A spraying drone's arms are round tubes held between two flat hub plates. Each tube passes through two of these holders, 54 mm apart. Datum: the tube's axis, with y across it.

- Tube: 40 mm outside, 1 mm wall, pushed in endways. It must not slide or turn once fixed.
- Plates: inner faces 22 mm above and below the axis, each with 3.4 mm holes at y = ±18.
- The lower plate also has a 6.5 mm tool hole at y = +26.5.
- At the outer holder the tube has a 3.2 mm hole in its side, facing −y, to fix its position.
- Load: up to 1.3 kN, up or down, from tube to plates.
- Room: 35 mm to each side of the axis; a web between the holders ends 4.5 mm from their mid-planes.
- Outdoors, with spray drift. 800 a year.

The holder has to grip a thin tube and pass 1.3 kN into the plates. I mill it from 7075, 8 mm thick, 64 mm wide and the full 44 mm high, so that it also spaces the plates. The 40 mm bore leaves 2 mm of metal above and below, and there the plates back it directly.

Four tapped M3 holes at y = ±18 take the plate screws. A 3.6 mm slit opens the bore on the +y side. An M3 screw at y = 26.5 closes it from below, its head sunk in a 6 mm bore that lines up with the tool hole.

The −y side stays whole. It is cut back to 26 mm from the axis over the middle 32 mm of height, so that the head of an M3 locating screw sits inside the outline. That screw enters the tube's side hole. Profile, bore and slit come from one set-up, which keeps the bore parallel to the edges that meet the plates.

The part in build123d (millimetres):

```python
"""Arm clamp."""

from collections import namedtuple
from build123d import *

Bore = namedtuple("Bore", "at along d depth tap", defaults=(0,))
PITCH = {2.5: 0.45, 3: 0.5, 4: 0.7, 5: 0.8}
CLEAR = {3: 3.4, 4: 4.5, 5: 5.5}
UP = (0, 0, 1)
RIGHT = (1, 0, 0)
BACK = (0, 1, 0)
SIDES = (1, -1)
HUB_GAP = 44
CLAMP_W, CLAMP_T, CLAMP_WAIST, CLAMP_SLIT = 64, 8, 26, 3.6
CLAMP_SCREW, CLAMP_PINCH, PINCH_SEAT = 18, 26.5, 8
INNER_D = 40
CLAMP_SEAT = Bore((0, CLAMP_PINCH, -HUB_GAP / 2), UP, 6, HUB_GAP / 2 - PINCH_SEAT)
CLAMP_BORES = [*(Bore((0, y * CLAMP_SCREW, z * HUB_GAP / 2), (0, 0, -z), 3, 8.5, 7) for y in SIDES for z in SIDES),
               Bore((0, CLAMP_PINCH, -PINCH_SEAT), UP, CLEAR[3], PINCH_SEAT),
               Bore((0, CLAMP_PINCH, CLAMP_SLIT / 2), UP, 3, 9, 7.5),
               Bore((0, -CLAMP_WAIST, 0), BACK, 3, 9, 7.5)]


def rod(at, along, d, length, mode=Mode.ADD):
    with BuildSketch(Plane(origin=at, z_dir=along)) as sketch:
        Circle(d / 2)
    extrude(sketch.sketch, amount=length, mode=mode)


def block(xs, ys, zs, radius=0, mode=Mode.ADD):
    """A block between two sizes on each axis, with its upright edges rounded."""
    with BuildSketch(Plane.XY.offset(zs[0])) as sketch:
        with Locations((sum(xs) / 2, sum(ys) / 2)):
            Rectangle(xs[1] - xs[0], ys[1] - ys[0])
        if radius:
            fillet(sketch.vertices(), radius)
    extrude(sketch.sketch, amount=zs[1] - zs[0], mode=mode)


def about(size, middle=0):
    return middle - size / 2, middle + size / 2


def drill(bores):
    for bore in bores:
        rod(bore.at, bore.along, bore.d, bore.tap or bore.depth, Mode.SUBTRACT)
        if bore.tap:
            rod(bore.at, bore.along, bore.d - PITCH[bore.d], bore.depth, Mode.SUBTRACT)


def clamp_outline():
    with BuildSketch() as sketch:
        Rectangle(CLAMP_W, HUB_GAP)
        with Locations((-CLAMP_WAIST - 10, 0)):
            RectangleRounded(20, 32, 5.5, mode=Mode.SUBTRACT)
    return sketch.sketch


with BuildPart() as part:
    extrude(Plane.YZ * clamp_outline(), amount=CLAMP_T / 2, both=True)
    rod((-CLAMP_T, 0, 0), RIGHT, INNER_D, 2 * CLAMP_T, Mode.SUBTRACT)
    chamfer(part.edges().filter_by(GeomType.CIRCLE).group_by(SortBy.RADIUS)[-1], 0.4)
    block(about(2 * CLAMP_T), (0, CLAMP_W), about(CLAMP_SLIT), mode=Mode.SUBTRACT)
    drill([CLAMP_SEAT, *CLAMP_BORES])

result = part.part
```
